Design the cover that closes a micro servo's gear train, guides its output and mounts it. Origin: centre of the joint with the 20.2 x 8.5 mm case below, z up. The frame's upper face is also z = 0, with a 20.5 x 9 mm cut-out and screws at x = ±11.75.

From below come:
- output journal, 4.0 dia, at x = -5.5; its shoulder, 4.5 dia, ends at z = 6.96
- 0.8 mm gear pins at x = -1.3 (top 7.3) and 2.8 (top 4.25); their gears end at 6.45 and 1.15
- a peg, 0.9 x 1, at (-9, 3.15), and a lip 4.26 wide, 0.8 high, ending at x = 9.28
- 1 mm thread-cutting screws at (9, 3.15) and (-9, -3.15), tips at z = 3.25

Gears reach 3.44 mm from their axes. The output carries a tab, 42.4 degrees wide and 3.4 in radius, from z = 3.05 to 6.96. At mid travel it points to -x. Stop it at ±95 degrees against 59 mN m. Yearly need: 500,000.

The output's guide and the mounting ears belong in one piece, so the horn's side loads go straight to the frame. PA6, injection moulded, gives tough ears and fills side walls of 0.6 mm, which leave 0.2 mm beside the widest gear.

The deck stays at 4.7 mm, and only a turret and lobe rise to 7.6 over the tall gears. The journal runs in a 4.04 mm bore. The long pin's blind seat ends at 7.4, which would leave 0.2 mm of roof, so a low tongue thickens it there.

That seat is round and sets the cover lengthwise. The short pin and the peg get slots with 0.12 mm of room each way, so differences in shrinkage do not bend the pins. Collars round both seats hold the gears down.

Two ribs under the roof meet the tab over 1.05 x 0.51 mm. At stall that is 20 N, or 38 MPa. The screws cut their own threads in 0.8 mm pilots, 3.8 mm deep. The ears are 1 mm thick, with 0.3 mm root radii.

The model, in CadQuery:

```python
"""Top cover."""

import math
import cadquery as cq

CASE_L, CASE_W, CORNER_R = 20.2, 8.5, 0.7
WALL, GEAR_WALL = 0.7, 0.6  # the thinner one beside and over the gears
DRAFT = 0.5
EDGE_R = 0.2
INSIDE_R = 0.15
DECK_Z = 4.7
ROOF_Z = 7.6
FIT = 0.05  # a side, where one part enters another
PILOT_PLAY = 0.02  # on the diameter, where a pilot sets the centres of gears
FLOAT = 0.12  # room for shrinkage, each way along the case, where the top cover meets the peg, the lip and the short pin
CLEAR = 0.1  # between faces that must not bear on each other
LEAD_IN, FINE_LEAD_IN = 0.1, 0.05  # chamfers of small bores and pins
EAR_T, EAR_SIDE_X, EAR_TIP_X, EAR_CORNER_R, EAR_EDGE_R = 1.0, 12.0, 13.9, 0.8, 0.15
EAR_PITCH, EAR_HOLE, EAR_ROOT_R = 23.5, 2.0, 0.3
TURRET_R = 4.45
TURRET_ROOM_R = 3.8
LOBE_W, LOBE_END_X, LOBE_R = 5.0, 1.2, 1.6
CREST_W, CREST_H, CREST_START_X, CREST_END_X = 2.0, 0.3, -2.6, 0.9  # the low tongue on the lobe
CREST_R, DIMPLE_D, DIMPLE_DEPTH = 0.15, 1.1, 0.08
BOSS_D, BOSS_H, BOSS_R = 2.2, 0.6, 0.4
CREASE_X, DECK_FALL, DECK_END_R = 3.6, 1.0, 0.9  # beyond the crease the deck falls by this angle
FLOOR_Z = -1.15
UNDER_ROOF_Z = ROOF_Z - GEAR_WALL
SCREW_X, SCREW_Y = 9.0, 3.15
PILOT_D = 0.8
PILOT_DEPTH = 3.8
COLUMN_R = 1.0
PEG_D = 1.1
TOP_PEG_D = 0.9
SCREWS = [(SCREW_X, SCREW_Y), (-SCREW_X, -SCREW_Y)]
BOTTOM_PEG, TOP_PEG = (SCREW_X, -SCREW_Y), (-SCREW_X, SCREW_Y)
WORKING_DEPTH = 1.9
# module, pinion, wheel, shift, addendum
MESH_2 = (0.2, 9, 32, 0.35, 0.85)
MESH_4 = (0.3, 9, 19, 0.3, 0.95)
MESH_5 = (0.35, 7, 17, 0.25, 0.95)
SECOND_FACE, FAST_FACE, SLOW_FACE, OUTPUT_FACE = 0.65, 1.25, 1.4, 3.3
SEAT_PLAY = 0.01
WHEEL_GAP = 0.25
FLOOR_GAP = 0.15
END_PLAY = 0.04
LEVEL_1 = FLOOR_Z + FLOOR_GAP  # undersides of the four levels of wheels
LEVEL_2 = LEVEL_1 + SECOND_FACE + WHEEL_GAP
LEVEL_3 = LEVEL_2 + FAST_FACE + WHEEL_GAP
LEVEL_4 = LEVEL_3 + SLOW_FACE + WHEEL_GAP
GEARS_TOP = LEVEL_4 + OUTPUT_FACE
PIN_D, LONG_PIN_L, SHORT_PIN_L, LONG_PIN_Z, SHORT_PIN_Z = 0.8, 10, 6, -2.7, -1.75
COLLAR_D = 1.8


def centres(mesh):
    module, pinion, wheel, shift, addendum = mesh
    return module * (pinion + wheel) / 2


def wheel_tip_r(mesh):
    module, pinion, wheel, shift, addendum = mesh
    return module * (wheel / 2 - shift + WORKING_DEPTH - addendum)


OUTPUT_X = -5.5
LONG_PIN_X = OUTPUT_X + centres(MESH_5)
SHORT_PIN_X = LONG_PIN_X + centres(MESH_2)
JOURNAL_D = 4.0
JOURNAL_PLAY, SHOULDER_D = 0.04, 4.5
TRAVEL, OVERTRAVEL = 180, 5
TAB_ARC = 2 * 360 / MESH_5[2]
STOP_ARC = 20


def block(length, width, corner_r, height, x=0.0, y=0.0, taper=DRAFT):
    """A drafted block with rounded corners, standing on z = 0."""
    outline = cq.Sketch().rect(length, width).vertices().fillet(corner_r)
    return cq.Workplane("XY", origin=(x, y, 0)).placeSketch(outline).extrude(height, taper=taper)


def room(width, height, end_r):
    """The inside of the case, with a screw column in each corner."""
    body = cq.Workplane("XY").rect(CASE_L - 2 * WALL, width).extrude(height, taper=DRAFT)
    for x in (-SCREW_X - COLUMN_R, SCREW_X + COLUMN_R):
        for y in (-SCREW_Y - COLUMN_R, SCREW_Y + COLUMN_R):
            body = body.cut(block(4 * COLUMN_R, 4 * COLUMN_R, COLUMN_R, height, x, y, taper=-DRAFT))
    return body.faces(">Z").edges().fillet(end_r)


def turret(radius, inset, height, end_r):
    """The turret, cut flat by the wide faces, and its lobe."""
    lobe_l = LOBE_END_X - OUTPUT_X - inset
    lobe = block(lobe_l, LOBE_W - 2 * inset, LOBE_R - inset, height, x=OUTPUT_X + lobe_l / 2)
    flats = cq.Workplane("XY").rect(CASE_L, CASE_W - 2 * inset).extrude(height, taper=DRAFT)
    return (
        cq.Workplane("XY", origin=(OUTPUT_X, 0, 0))
        .circle(radius)
        .extrude(height, taper=DRAFT)
        .union(lobe)
        .intersect(flats)
        .faces(">Z")
        .edges()
        .fillet(end_r)
    )


def sector(r0, r1, middle, arc, z, height):
    """Part of a ring round the output gear's axis."""

    def at(r, side):
        angle = math.radians(middle + side * arc / 2)
        return r * math.cos(angle), r * math.sin(angle)

    return (
        cq.Workplane("XY", origin=(OUTPUT_X, 0, z))
        .moveTo(*at(r0, -1))
        .threePointArc(at(r0, 0), at(r0, 1))
        .lineTo(*at(r1, 1))
        .threePointArc(at(r1, 0), at(r1, -1))
        .close()
        .extrude(height)
    )


def mouth_at(x, y, z, reach=0.7):
    """Selects the level edges of the opening round that point."""
    return cq.selectors.BoxSelector(
        (x - reach, y - reach, z - 0.01), (x + reach, y + reach, z + 0.01), boundingbox=True
    )


# the deck falls a little beyond its crease, and rounds off over the motor's end
end_z = DECK_Z - (CASE_L / 2 - CREASE_X) * math.tan(math.radians(DECK_FALL))
side = (
    cq.Workplane("XZ", origin=(0, CASE_W, 0))
    .polyline([(-CASE_L, 0), (CASE_L / 2, 0), (CASE_L / 2, end_z), (CREASE_X, DECK_Z), (-CASE_L, DECK_Z)])
    .close()
    .extrude(2 * CASE_W)
    .edges(cq.selectors.NearestToPointSelector((CASE_L / 2, 0, end_z)))
    .fillet(DECK_END_R)
)
cover = block(CASE_L, CASE_W, CORNER_R, DECK_Z).faces(">Z").edges().fillet(EDGE_R).intersect(side)
cover = cover.union(turret(TURRET_R, 0, ROOF_Z, EDGE_R))

# ears
ear_outline = (
    cq.Sketch()
    .segment((-EAR_SIDE_X, -CASE_W / 2), (EAR_SIDE_X, -CASE_W / 2))
    .arc((EAR_SIDE_X, -CASE_W / 2), (EAR_TIP_X, 0.0), (EAR_SIDE_X, CASE_W / 2))
    .segment((EAR_SIDE_X, CASE_W / 2), (-EAR_SIDE_X, CASE_W / 2))
    .arc((-EAR_SIDE_X, CASE_W / 2), (-EAR_TIP_X, 0.0), (-EAR_SIDE_X, -CASE_W / 2))
    .assemble()
    .vertices()
    .fillet(EAR_CORNER_R)
)
ear_holes = (
    cq.Workplane("XY")
    .pushPoints([(-EAR_PITCH / 2, 0), (EAR_PITCH / 2, 0)])
    .circle(EAR_HOLE / 2)
    .extrude(EAR_T, taper=-DRAFT)
)
ears = (
    cq.Workplane("XY")
    .placeSketch(ear_outline)
    .extrude(EAR_T, taper=DRAFT)
    .cut(ear_holes)
    .faces(">Z")
    .edges()
    .fillet(EAR_EDGE_R)
)
cover = cover.union(ears)

# radii at the ears' roots
root_x = CASE_L / 2 + EAR_ROOT_R - FIT
hollows = (
    cq.Workplane("XZ", origin=(0, CASE_W, 0))
    .pushPoints([(root_x, EAR_T + EAR_ROOT_R), (-root_x, EAR_T + EAR_ROOT_R)])
    .circle(EAR_ROOT_R)
    .extrude(2 * CASE_W)
)
roots = (
    cq.Workplane("XZ", origin=(0, CASE_W / 2 - CORNER_R, EAR_T))
    .rect(2 * root_x, 2 * EAR_ROOT_R)
    .extrude(CASE_W - 2 * CORNER_R)
    .cut(hollows)
)
cover = cover.union(roots)

# tongue over the long pin, boss over the short one
crest_l = CREST_END_X - CREST_START_X + CREST_W
ramp = (
    cq.Workplane("XZ", origin=(0, CREST_W, 0))
    .polyline([
        (CREST_START_X, ROOF_Z),
        (LOBE_END_X, ROOF_Z),
        (LOBE_END_X, ROOF_Z + CREST_H),
        (LONG_PIN_X, ROOF_Z + CREST_H),
    ])
    .close()
    .extrude(2 * CREST_W)
)
dimple = (
    cq.Workplane("XY", origin=(CREST_END_X - CREST_W / 2, 0, ROOF_Z + CREST_H))
    .circle(DIMPLE_D / 2)
    .extrude(-DIMPLE_DEPTH)
)
crest = (
    cq.Workplane("XY", origin=(CREST_END_X - crest_l / 2, 0, ROOF_Z))
    .slot2D(crest_l, CREST_W)
    .extrude(CREST_H)
    .faces(">Z")
    .edges()
    .fillet(CREST_R)
    .intersect(ramp)
    .cut(dimple)
)
boss = (
    cq.Workplane("XY", origin=(SHORT_PIN_X, 0, DECK_Z - WALL))
    .circle(BOSS_D / 2)
    .extrude(WALL + BOSS_H)
    .faces(">Z")
    .edges()
    .fillet(BOSS_R)
)
cover = cover.union(crest).union(boss)

# gear room
cover = cover.cut(room(CASE_W - 2 * GEAR_WALL, DECK_Z - WALL, INSIDE_R))
cover = cover.cut(turret(TURRET_ROOM_R, GEAR_WALL, UNDER_ROOF_Z, INSIDE_R))
journal = (
    cq.Workplane("XY", origin=(OUTPUT_X, 0, ROOF_Z))
    .circle((JOURNAL_D + JOURNAL_PLAY) / 2)
    .extrude(-GEAR_WALL)
)
cover = cover.cut(journal)
cover = cover.edges(mouth_at(OUTPUT_X, 0, UNDER_ROOF_Z, reach=SHOULDER_D / 2)).chamfer(FINE_LEAD_IN)

# two stops for the output gear's tab
for way in (1, -1):
    middle = 180 + way * (TRAVEL / 2 + OVERTRAVEL + TAB_ARC / 2 + STOP_ARC / 2)
    cover = cover.union(
        sector(SHOULDER_D / 2 + CLEAR, TURRET_ROOM_R, middle, STOP_ARC, GEARS_TOP + CLEAR, UNDER_ROOF_Z - GEARS_TOP)
    )

# seats of the two pins, whose collars hold the gears down; the long pin's is round and sets the cover along the case,
# the short pin's is a slot, whose flanks take the teeth's driving force
for x, collar_z, under_z, pin_top, slotted in (
    (LONG_PIN_X, GEARS_TOP + CLEAR + END_PLAY, UNDER_ROOF_Z, LONG_PIN_Z + LONG_PIN_L, False),
    (SHORT_PIN_X, LEVEL_2 + FAST_FACE + END_PLAY, DECK_Z - WALL, SHORT_PIN_Z + SHORT_PIN_L, True),
):
    collar = cq.Workplane("XY", origin=(x, 0, collar_z)).circle(COLLAR_D / 2).extrude(under_z - collar_z)
    seat_d = PIN_D + SEAT_PLAY
    seat = cq.Workplane("XY", origin=(x, 0, collar_z))
    seat = seat.slot2D(2 * FLOAT + seat_d, seat_d) if slotted else seat.circle(seat_d / 2)
    cover = cover.union(collar).cut(seat.extrude(pin_top + CLEAR - collar_z))
    cover = cover.edges(mouth_at(x, 0, collar_z)).chamfer(LEAD_IN)

# room round the wheel on the long pin; the short pin's collar stands just outside it and stays whole
wheel_room = (
    cq.Workplane("XY", origin=(LONG_PIN_X, 0, 0))
    .circle(wheel_tip_r(MESH_4) + FLOOR_GAP)
    .extrude(DECK_Z - WALL)
)
cover = cover.cut(wheel_room)

# pilot holes for the screws, and a core in the third column
slope = math.tan(math.radians(DRAFT))
for places, bore in ((SCREWS, PILOT_D), ([BOTTOM_PEG], PEG_D + PILOT_PLAY)):
    for x, y in places:
        pilot = (
            cq.Workplane("XZ", origin=(x, y, 0))
            .polyline([
                (0, 0),
                (bore / 2 + LEAD_IN, 0),
                (bore / 2 - LEAD_IN * slope, LEAD_IN),
                (bore / 2 - PILOT_DEPTH * slope, PILOT_DEPTH),
                (0, PILOT_DEPTH),
            ])
            .close()
            .revolve(360, (0, 0), (0, 1))
        )
        cover = cover.cut(pilot)

# a slot in the fourth column takes the peg
peg_slot_w = TOP_PEG_D + PILOT_PLAY
peg_slot_l = 2 * FLOAT + peg_slot_w
peg_slot = (
    cq.Workplane("XY", origin=(*TOP_PEG, 0))
    .slot2D(peg_slot_l, peg_slot_w)
    .extrude(PILOT_DEPTH, taper=DRAFT)
)
# its lead-in runs on into the slot
peg_lead_in = (
    cq.Workplane("XY", origin=(*TOP_PEG, 0))
    .slot2D(peg_slot_l + 2 * LEAD_IN, peg_slot_w + 2 * LEAD_IN)
    .extrude(2 * LEAD_IN, taper=45)
)
cover = cover.cut(peg_slot).cut(peg_lead_in)

result = cover
```
